Each pump motor of our pool robot pokes out of a sealed box through its sloping PC-ABS lid. Between lid and motor we need a seat, welded to the lid, on which the motor's aluminium carrier seals.

Datum: the motor's face on its axis, inward negative. The motor is 37 mm across and must slide in from outside. The carrier is a flat plate, 48 mm square with 4 mm corners, with 4 mm holes at (±20, ±20). It lands on your face together with an O-ring of 40 mm bore and 2 mm cord. The 3.5 x 13 screws also pass 6 mm of other parts, so 7 mm reaches you. The lid's outer face is at -9, its wall is 3 mm, and its rounded opening is 40.8 mm wide, reaching 20.4 mm above the axis and 22.1 mm below.

Water presses with 0.3 bar, about 42 N over the ring; warm air inside may push back with 0.2 bar. We build 40,000 a year.

Welding to a PC-ABS lid settles the material, and the seat is moulded as a separate piece that stands square to the motor, which a lid drawn straight up couldn't form without deep slides.

The ring is 9 mm long and 47.6 mm across at its face. A groove 1.5 mm deep squeezes the 2 mm O-ring by a quarter. It is 2.7 mm wide, so the squeezed cord has room to spread.

The bore starts at 37.6 mm and tapers with its draft, still leaving the motor a sliding fit at the far end. A 2 mm spigot, 40.6 mm across, drops into the lid's opening, whose sides and top edge locate the seat while the foot is welded. The weld is ultrasonic and must be watertight, and a flat foot would lack the ridge that melts to make it. So an unbroken ridge 0.5 mm high and 1 mm wide runs on a 46 mm circle round the foot: it spans radii of 22.5 to 23.5 mm, between the opening's lowest point at 22.1 mm and the foot's rim at 24 mm.

The screws lie outside the ring, so four 7 mm lugs stand at the corners, joined to it by short webs. Their pilot holes are 8 mm deep for the 7 mm of screw and stay blind, so no water can follow a thread into the box.

The part in build123d (millimetres):

```python
"""Pump collar. From the motor's face inward; its foot is welded to the lid's sloping back."""

import math
from build123d import *

MOTOR_D = 37
COLLAR_R, COLLAR_L, EAR = 23.8, 9, 20
RIDGE_R, RIDGE_H = 23, 0.5      # between the lid's opening and the foot's rim
PILOT_D = 2.8
Z = Vector(0, 0, 1)
SIDES = (1, -1)
PLAN = Plane.XY
FACE = Plane.XZ


def join(*solids):
    add(list(solids), clean=False)


def cut(*solids):
    add(list(solids), mode=Mode.SUBTRACT, clean=False)


def fused(*solids):
    return solids[0].fuse(*solids[1:])


def slope(degrees):
    return math.tan(math.radians(degrees))


def rect(w, h, r=0, at=(0, 0)):
    return [(at[0] + i * w / 2, at[1] + j * h / 2, r) for i, j in ((1, -1), (1, 1), (-1, 1), (-1, -1))]


def corners(points):
    """Each corner (u, v, radius) with the directions into it and out of it."""
    p = [Vector(q[0], q[1]) for q in points]
    return [(p[k], q[2] if len(q) > 2 else 0, (p[k] - p[k - 1]).normalized(), (p[(k + 1) % len(p)] - p[k]).normalized()) for k, q in enumerate(points)]


def inset(points, by):
    """The same outline, smaller by so much all round."""
    hand = math.copysign(1, sum(a[0] * b[1] - a[1] * b[0] for a, b in zip(points, [*points[1:], points[0]])))
    moved = [(p + Z.cross(a + b) * (hand * by / (1 + a.dot(b))), r and max(r - hand * by * math.copysign(1, a.cross(b).Z), 0.3)) for p, r, a, b in corners(points)]
    return [(p.X, p.Y, r) for p, r in moved]


def outline(points):
    """A closed wire through corners, rounded where a radius is given."""
    ends, edges = [], []
    for p, r, a, b in corners(points):
        half = math.acos(max(-1, min(1, a.dot(b)))) / 2
        ends.append((p - a * r * math.tan(half), p + (b - a).normalized() * r * (1 / math.cos(half) - 1) if r else None, p + b * r * math.tan(half)))
    for (start, middle, end), following in zip(ends, [*ends[1:], ends[0]]):
        edges += [Edge.make_three_point_arc(start, middle, end)] if middle else []
        edges.append(Edge.make_line(end, following[0]))
    return Wire(edges)


def prism(points, plane, root, tip, draft=0):
    """An outline drawn from root to tip along the plane's normal; it narrows toward the tip by its draft."""
    base = plane.offset(root) * outline(points)
    if not draft:
        return Solid.extrude(Face(base), plane.z_dir * (tip - root))
    return Solid.make_loft([base, plane.offset(tip) * outline(inset(points, abs(tip - root) * slope(draft)))], ruled=True)


def post(at, way, d, length, draft=0):
    """A round post or hole of diameter d at its foot; a negative draft widens it."""
    plane = Plane(at, z_dir=way)
    return Solid.make_cone(d / 2, d / 2 - length * slope(draft), length, plane) if draft else Solid.make_cylinder(d / 2, length, plane)


def taper_pilot(at, way, depth, d=PILOT_D):
    """A pilot hole with draft, of the pilot's size half way down."""
    return post(at, way, d + depth * slope(0.6), depth, 0.6)


def turned(profile, plane=PLAN):
    """A profile (radius, height, corner radius) turned about the plane's normal."""
    return plane * Solid.revolve(Face(FACE * outline(profile)), 360, Axis.Z)


def around(count, solid, start=0):
    return [solid.rotate(Axis.Z, start + 360 * k / count) for k in range(count)]


EARS = [(s * EAR, t * EAR) for s in SIDES for t in SIDES]


def collar(plane, length=COLLAR_L + 2):
    """The seat of a motor, with four lugs for its seal carrier."""
    reach = math.hypot(EAR, EAR)
    lug = fused(post((reach, 0, 0), -Z, 7, length, -1), prism(rect(5, 2.6, 0, (reach - 3.5, 0)), PLAN, 0, -length, -1))
    return plane * fused(post((0, 0, 0), -Z, 2 * COLLAR_R, length, -1), *around(4, lug, 45))


def collar_holes(plane, pilots=10.1):
    """Bore for the motor, groove for the O-ring 40 x 2, pilot holes."""
    shapes = [post((0, 0, 0), -Z, MOTOR_D + 0.6, COLLAR_L + 5, 0.6), turned([(19.9, 0), (19.9, -1.5), (22.6, -1.5), (22.6, 0)]), *(taper_pilot((u, v, 0), -Z, pilots) for u, v in EARS)]
    return [plane * s for s in shapes]


def weld_ridge(root=0.2):
    """The energy director round the foot, twice as wide as high, which melts in the weld; it is rooted so far inside the foot."""
    half = RIDGE_H + root
    return turned([(RIDGE_R - half, root - COLLAR_L), (RIDGE_R, -COLLAR_L - RIDGE_H), (RIDGE_R + half, root - COLLAR_L)])


with BuildPart() as seat:
    join(collar(PLAN, COLLAR_L), post((0, 0, -COLLAR_L), -Z, 40.6, 2, 2), weld_ridge())
    cut(*collar_holes(PLAN, 8))

result = seat.part
```
